The rear of a toy's motor bay is to be closed and kept square when a child grips it. The bay is 35 mm wide between the side panels and 23.4 mm high between two shelves, centred on the rear axle's height. Each side has an upright slot of 8 x 2.46 mm at that height, its middle 13.75 mm behind the axle. The gear motor's end lug, 5 mm high and 2.5 mm thick with one face on the centreline, reaches back to 16.2 mm behind the axle and must not be pressed on. The weight of a leaning hand bypasses this piece. It is pressed in without glue; 20,000 a year.

Nothing heavy rests here, so the piece is sized by fit. It is a 2.5 mm plywood plate, laser cut, 22.8 mm high in the 23.4 mm bay. The 0.3 mm left above and below means it never props the shelves apart and spoils their own joints.

Across the body it is a full 35 mm, so its shoulders set the distance between the sides. One tab on each side, 8.1 mm wide, grips in the 8 mm slot. Two L-shaped slits make each tab springy enough to press in by hand.

The motor's lug lies right in the panel's plane. A 6 x 6 mm window lets it through with 0.5 mm above, below and at its nearest side. The window is centred, though the lug is not, so the panel can be fitted either way round.

The part in OpenSCAD (millimetres):

```openscad
// Tail panel, drawn flat. X is up from the rear axle's height, Y is across the body, and Z is forward from the panel's rear face, 15 mm behind the axle.

$fn = 96;

PLY = 2.5;  // the batch's measured thickness, which every slot follows
GRIP = 0.1;  // a tab is this much wider than its slot or notch; the kerf is set for it on a test comb
LEAD_IN = 0.3;
TAB = 8;  // height of the side's slot; the split tab is wider by GRIP
SLIT = 0.3;  // relief slits let tabs and notches yield
// the two L-shaped slits of a split tab
SPLIT_PITCH = 2.8;
SPLIT_ROOT = 2;
SPLIT_HOOK = 1.8;
BODY_WIDTH = 40;
INNER_WIDTH = BODY_WIDTH - 2 * PLY;
BAY = 23.4;  // between floor and deck: clears the gear motor, and its nuts across their corners
END_LUG = 5;
END_LUG_THICK = 2.5;
eps = 0.01;

// Places at the two ends of a strip along Y, facing outward.
module both_ends(length) {
    for (side = [-1, 1])
        translate([0, side * length / 2])
            rotate(side * 90)
                children();
}

// A tab along +X from a shoulder at the origin, with lead-in corners.
module tab(width) {
    half = (width + GRIP) / 2;
    polygon([
        [0, -half],
        [PLY - LEAD_IN, -half],
        [PLY, -half + LEAD_IN],
        [PLY, half - LEAD_IN],
        [PLY - LEAD_IN, half],
        [0, half]
    ]);
}

// The two L-shaped slits that make a tab springy.
module tab_slits() {
    for (m = [0, 1])
        mirror([0, m])
            translate([-SPLIT_ROOT, SPLIT_PITCH / 2 - SLIT / 2]) {
                square([SPLIT_ROOT + PLY + eps, SLIT]);
                square([SLIT, SPLIT_HOOK]);
            }
}

// It closes and squares the tail; the gear motor's end lug passes through it with play
module panel() {
    linear_extrude(PLY)
        difference() {
            union() {
                square([BAY - 0.6, INNER_WIDTH], center = true);
                both_ends(INNER_WIDTH) tab(TAB);
            }
            both_ends(INNER_WIDTH) tab_slits();
            square([END_LUG + 1, 2 * END_LUG_THICK + 1], center = true);
        }
}

panel();
```
